Where a front arm of a quadcopter enters the body, three motor wires rise from the arm to the boards. This part covers them there. Measure x from the motor axis along the arm toward the body, and z from the ground.
- The arm is 14 mm wide, its top at z 26.
- A deck plate lies on the arm from x 162.5 inward, its top at z 28. It is 12 mm wide there and widens further in.
- The outer arm screw, M3, comes up at x 167. It carries 390 N at full thrust and ends in this part.
- Three 2.5 mm wires lie side by side on the arm, 7.7 mm wide in all, and leave toward the body.
- The wires are already soldered when the part is fitted.
- The opening in the body is 16.6 mm wide at z 26 and 17.4 mm at its top, z 35.8.
- Outdoors; 3,000 a year.

Because the wires are soldered first, the block has to come down over them. It is a small hood, open below and toward the body, moulded in PA6-GF30 with 1.2 mm walls.

It runs from x 148.5 to 172, is 15.4 mm wide and ends at z 35.5. In the body's opening that leaves 0.3 mm above it and 0.6 to 1 mm at each side. The outer end has an arch 8.8 mm wide and 6.2 mm high, which leaves about 0.5 mm beside the row of wires. Up to x 165 the side walls reach down to the arm and straddle the plate's 12 mm ear. Beyond that they step up to clear the plate's top.

Nylon would creep under 390 N. The boss at x 167 therefore stops 0.6 mm above the plate, and its 4 mm bore takes a brass insert whose head fills that gap. The screw then clamps brass on metal, and the moulding only holds itself in place. The outer edges are rounded to 2 mm.

CAD program (FreeCAD, mm):

```python
"""Front root block."""

import math
import FreeCAD as App
import Part
from FreeCAD import Vector

DRAFT = 1
WALL = 1.3
M3_INSERT = (4, 4)
INSERT_HEAD_T = 0.6
ARM_W, ARM_T = 14, 7.5
ARM_SCREWS = (167, 186)  # from the motor axis
BOTTOM_Z = 16.5
BOTTOM_T = 2
MIDDLE_T = 2
ARM_Z = BOTTOM_Z + BOTTOM_T
MIDDLE_Z = ARM_Z + ARM_T
FLOOR_Z = MIDDLE_Z + MIDDLE_T
BLOCK_FROM, BLOCK_STEP, BLOCK_TO = 148.5, 165, 172
BLOCK_HALF = {"front": 7.7, "rear": 8.5}
BLOCK_TOP = {"front": 35.5, "rear": 34.5}
BLOCK_EDGE = {"front": 2, "rear": 0.8}
SKIRT_Z = ARM_Z - 3
WIRE_ARCH_W, WIRE_ARCH_H = 8.8, 6.2


def polygon(points):
    return Part.makePolygon(points + points[:1])


def rectangle(x0, x1, half, z):
    return polygon([Vector(x0, -half, z), Vector(x1, -half, z), Vector(x1, half, z), Vector(x0, half, z)])


def trapezoid(x, z, width, height, draft):
    """An upright face across the block, narrower toward the top."""
    low, high = width / 2, width / 2 - height * math.tan(math.radians(draft))
    return Part.Face(polygon([Vector(x, -low, z), Vector(x, low, z), Vector(x, high, z + height), Vector(x, -high, z + height)]))


def block_body(end, inset=0.0):
    """A root block's skin, or with an inset the room under it, which is open toward the body."""
    half, top = BLOCK_HALF[end] - inset, BLOCK_TOP[end] - inset
    low = SKIRT_Z if end == "rear" else MIDDLE_Z + 0.1
    x0 = BLOCK_FROM + inset
    x1 = x0 + BLOCK_TO - BLOCK_FROM + 3 * inset
    lean = (top - low) * math.tan(math.radians(DRAFT / 2))
    body = Part.makeLoft([rectangle(x0, x1, half, low), rectangle(x0 + lean, x1 - lean, half - lean, top)], True, True)
    if BLOCK_EDGE[end] > inset + 0.1:
        edges = [e for e in body.Edges if e.CenterOfMass.z > low + 1 and e.CenterOfMass.x < BLOCK_TO - 1]
        body = body.makeFillet(BLOCK_EDGE[end] - inset, edges)
    return body


def block_openings(end):
    low = SKIRT_Z - 10
    # over the middle plate
    step = Part.Face(polygon([
        Vector(BLOCK_STEP - 1.1, -ARM_W, low),
        Vector(BLOCK_TO + 3, -ARM_W, low),
        Vector(BLOCK_TO + 3, -ARM_W, FLOOR_Z + 0.1),
        Vector(BLOCK_STEP + 0.1, -ARM_W, FLOOR_Z + 0.1),
    ])).extrude(Vector(0, 2 * ARM_W, 0))
    mouth = trapezoid(BLOCK_FROM - 3, MIDDLE_Z, WIRE_ARCH_W, WIRE_ARCH_H, 3).extrude(Vector(6, 0, 0))
    edges = [e for e in mouth.Edges if e.BoundBox.XLength > 5 and e.CenterOfMass.z > MIDDLE_Z + WIRE_ARCH_H - 0.1]
    mouth = mouth.makeFillet(1.5, edges)
    if end == "rear":
        skirt_gap = trapezoid(BLOCK_FROM - 3, low, 2 * (BLOCK_HALF[end] - WALL + 0.3), MIDDLE_Z + 0.1 - low, DRAFT)
        mouth = mouth.fuse(skirt_gap.extrude(Vector(6, 0, 0)))
    return step.fuse(mouth)


def make_root_block(end):
    """Open below, it is set over the motor wires where they enter the body; the rear one has skirts beside the arm."""
    roof, foot = BLOCK_TOP[end] - WALL + 0.1, FLOOR_Z + INSERT_HEAD_T
    block = block_body(end)
    block = block.cut(block_body(end, WALL - 0.1))
    block = block.cut(block_openings(end))
    # boss for the insert that takes the outer arm screw; the insert's head bears on the plate
    base = Vector(ARM_SCREWS[0], 0, foot)
    block = block.fuse(Part.makeCone(3.4, 3.5, roof + 0.2 - foot, base))
    block = block.cut(Part.makeCylinder(M3_INSERT[0] / 2, roof - foot, base))
    return block.removeSplitter()


result = make_root_block("front")
Part.show(result)
```
